Upright cable trunking on a travelling carrier needs a closure that a fitter can pull off by hand and press back on.

- Datum: the trunking's inner back face is 2 mm from its outer back; measure from the outer back, on the middle line.
- The trunking is 40 mm wide and 1,430 mm long, with 2 mm walls that can spring apart.
- Two lips leave a 30 mm opening. Their undersides are 56 mm and their fronts 58 mm from the datum.
- Cables fill the trunking up to 46 mm; the foremost is 12 mm thick and runs on the middle line.
- One side wall has a 5 mm hole at mid-length, 50 mm from the datum, for locking the closure.
- The carrier starts, stops and vibrates; the closure must not slide down.
- 60 a year.

It has to hold without tools yet come off by hand, so it snaps in. A 2 mm face covers the full 40 mm width, and two ribs reach through the 30 mm opening. Barbs on the ribs stand about 0.75 mm under each lip: the walls spring apart by that much and close again. Sloped barbs and narrowed tips guide the ribs in. The faces that meet the lips on the way out slope at 45° as well, from 56 mm at the rib to 55.2 mm at the barb's edge, so with the rivet out a pull spreads the walls again. Against square faces a straight pull wouldn't spread them, and the lid wouldn't come off by hand.

The ribs end 46 mm from the back, level with the front of the foremost cable and 7 mm clear of it on either side, and are about 2 mm thick.

Friction alone wouldn't keep an upright lid from creeping down under vibration. One rib therefore has a 4 mm hole at mid-length, behind the 5 mm hole in the wall, and a push rivet through both locks it. The larger outer hole forgives a small error in length.

The section is to be bought as stock PVC lid profile: order one that fits these lips and has barbs sloped both ways, not square ones. The part then needs only a saw cut to 1,430 mm and one drilled hole.

CAD program (CadQuery, mm):

```python
"""Post lid."""

import cadquery as cq

NARROW_DUCT = 40
DUCT_DEPTH = 60
DUCT_WALL = 2
LID_RIVET_D, LID_RIVET_Y, LID_RIB = 4, 50, 7  # a push rivet through wall and rib keeps each lid from sliding
POST_DUCT_LENGTH = 1430


def lid_outline(width):
    """Two barbed ribs spring the trunking's walls apart and catch under its lips; the barbs slope both ways, so that the lid also pulls off."""
    side, top = width / 2, DUCT_DEPTH - DUCT_WALL
    rib, back, catch, tip = side - 5.05, side - LID_RIB, top - DUCT_WALL, LID_RIVET_Y - 4
    half = [(back, top), (back, tip), (rib - 0.6, tip), (rib, tip + 2), (rib, catch - 4), (rib + 0.8, catch - 1), (rib + 0.8, catch - 0.8), (rib, catch), (rib, top), (side, top), (side, DUCT_DEPTH)]
    return half + [(-x, y) for x, y in half[::-1]]


width = NARROW_DUCT
length = POST_DUCT_LENGTH

rivet_hole = (
    cq.Workplane("YZ", origin=(-width / 2, LID_RIVET_Y, 0))
    .circle(LID_RIVET_D / 2)
    .extrude(LID_RIB + 1)
)

lid = (
    cq.Workplane("XY")
    .polyline(lid_outline(width))
    .close()
    .extrude(length / 2, both=True)
    .cut(rivet_hole)
)

result = lid
```
